We need 16,000 fixed axles a year for the hub motors of a mower. Positions run along the axle from the wheel's mid-plane, outward positive. Bearings: bore 20 from -44 to -32, bore 17 from -6 to 1 and from 4 to 11, bore 15 from 30 to 39. The stator has a 22 mm bore with a 6 mm keyway, from -20 to -7; a gear carrier has a 15 mm bore with a 5 mm keyway, from 11 to 30. A brake grips flats 22 mm apart on a 25 mm round, from -32 to -28. A lip seal runs on a 20 mm round from -50 to -45. The frame holds the axle from -54 to -70 in a 14.3 mm hole, with flats 10.4 mm apart that close to 10.1 mm over its last 6 mm; a 2.5 mm washer lies between the frame and the axle's shoulder, and an M14 x 1.5 nut follows. A 5 mm cable must get from the inner end to the stator. The wheel brings 300 N upright, 240 N sideways at 115 mm radius and 34 N·m of torque, in any position of the flats.

Weight and side force bend the axle with 300 x 55 + 240 x 115 N·mm = 44 N·m where it enters the frame. Thread, flats and cable bore leave about 120 mm³ there in the worst position, so 360 MPa. The torque adds up to 34,000 / 161 = 210 MPa of shear, reckoned on the 10 mm tube that fits between the flats, and the two make √(360² + 3 x 210²) = 510 MPa. That rules out mild steel; I take 42CrMo4, quenched and tempered, which yields at 750 MPa.

It is turned from both ends, 128 mm long, with its largest round, 25 mm, under the brake and up to the stator. From there the seats step down outward, 22, 17 and 15 mm, so the parts slide on in order; the 20 mm bearing comes on from the inner side. The flats are milled: 10 mm apart at the frame, and 21.85 mm at the brake for a sliding fit.

The cable enters by a 6.5 mm bore that is drilled to -33. A second hole of 6.5 mm, leaning 50 degrees from the axis, meets it at -35 and brings the cable out through the 25 mm round beside the stator, with its middle at -24.4. A drill would slip on that round, so an 8 mm spot face comes first.

The 20 mm bearing sets that lean. A hole that leans only 39 degrees, from -25.6 on the 25 mm round, breaks 1.9 mm into the end of the bearing's seat, where the bearing's ring leaves only 5.3 mm for the cable and can cut it. At 50 degrees, 0.95 mm of steel stays between hole and seat, and 0.7 mm between the spot face and the stator's keyway.

The part in CadQuery (millimetres):

```python
"""Wheel axle. Fixed, with flats on its M14 x 1.5 end and on the collar that holds the brake; the motor lead runs through it. The inner rings stand still, so their seats are h6 and slide."""

from math import cos, radians, sin
import cadquery as cq

ROTOR_BEARINGS, ROTOR_BEARING_W = (-6, 4), 7
AXLE_SHOULDER = -51.5
AXLE_END = -89
AXLE_FLATS = 10
AXLE_BORE = 6.5
KEY_DEPTHS = {5: (3, 2.3), 6: (3.5, 2.8)}  # DIN 6885, by a key's width: in the shaft and in the hub
STATOR_KEY, CARRIER_KEY = (22, -13.5, 6, 12), (15, 20.5, 5, 18)  # the seat's diameter; the key's middle, width and length
BRAKE_FLATS = 22
BRAKE_PLAY = 0.15
BRAKE_SEAT = (-32, -28)
X, Y, Z = cq.Vector(1, 0, 0), cq.Vector(0, 1, 0), cq.Vector(0, 0, 1)


def blind(at, way, side, d, depth):
    """A drilled or tapped hole that ends in the drill's point; its outline is drawn towards side."""
    return (
        cq.Workplane(cq.Plane(origin=at, xDir=side, normal=side.cross(way)))
        .polyline([(0, 0), (d / 2, 0), (d / 2, depth), (0, depth + 0.3 * d)])
        .close()
        .revolve(360, (0, 0, 0), (0, 1, 0))
    )


def flats(across, outer, z0, z1):
    """The two blocks that leave a pair of flats."""
    return (
        cq.Workplane("XY", origin=(0, 0, z0))
        .rarray(outer + across / 2, 1, 2, 1)
        .rect(outer - across / 2, 18)
        .extrude(z1 - z0)
    )


ROTOR_SEAT = (ROTOR_BEARINGS[0], ROTOR_BEARINGS[1] + ROTOR_BEARING_W)
AXLE_PROFILE = [(0, AXLE_END), (6, AXLE_END), (7, AXLE_END + 1), (7, AXLE_SHOULDER), (9.5, AXLE_SHOULDER), (10, AXLE_SHOULDER + 1.2), (10, -32), (12.5, -32), (12.5, -20), (11, -20), (11, ROTOR_SEAT[0] - 0.5),
                (10.5, ROTOR_SEAT[0]), (8.5, ROTOR_SEAT[0]), (8.5, ROTOR_SEAT[1] - 0.7), (8, ROTOR_SEAT[1] - 0.2), (7.5, ROTOR_SEAT[1] - 0.2), (7.5, 38.3), (6.8, 39), (0, 39)]
AXLE_BORE_END = -33
LEAD_LEAN, LEAD_DEPTH, LEAD_SPOT_D, LEAD_SPOT_DEPTH = 50, 22.5, 8, 10.5  # the slanted way for the motor lead, which clears the 20 mm bearing's seat, and the spot face that its drill starts on
LEAD_WAY = cq.Vector(0, cos(radians(-90 - LEAD_LEAN)), sin(radians(-90 - LEAD_LEAN)))
BORE_SIDE, LEAD_SIDE = -Y, X.cross(LEAD_WAY)  # the bores' edges cross at +x and -x, so their seams lie in the YZ plane
LEAD_MOUTH = cq.Vector(0, 13, -24) - LEAD_WAY * 5


def keyseat(d, z, width, length):
    return (
        cq.Workplane("XY")
        .box(width, width, length, centered=(True, False, True))
        .edges("|Y")
        .fillet(width / 2 - 0.01)
        .translate((0, d / 2 - KEY_DEPTHS[width][0], z))
    )


lead_spot = (
    cq.Workplane(cq.Plane(origin=LEAD_MOUTH, xDir=LEAD_SIDE, normal=LEAD_WAY))
    .circle(LEAD_SPOT_D / 2)
    .extrude(LEAD_SPOT_DEPTH)
)

result = (
    cq.Workplane("XZ")
    .polyline(AXLE_PROFILE)
    .close()
    .revolve(360, (0, 0, 0), (0, 1, 0))
    .cut(flats(AXLE_FLATS, 9, AXLE_END, AXLE_SHOULDER))
    .cut(flats(BRAKE_FLATS - BRAKE_PLAY, 14, *BRAKE_SEAT))
    .cut(keyseat(*STATOR_KEY))
    .cut(keyseat(*CARRIER_KEY))
    .cut(blind(cq.Vector(0, 0, AXLE_END), Z, BORE_SIDE, AXLE_BORE, AXLE_BORE_END - AXLE_END))
    .cut(lead_spot)
    .cut(blind(LEAD_MOUTH, LEAD_WAY, LEAD_SIDE, AXLE_BORE, LEAD_DEPTH))
)
```
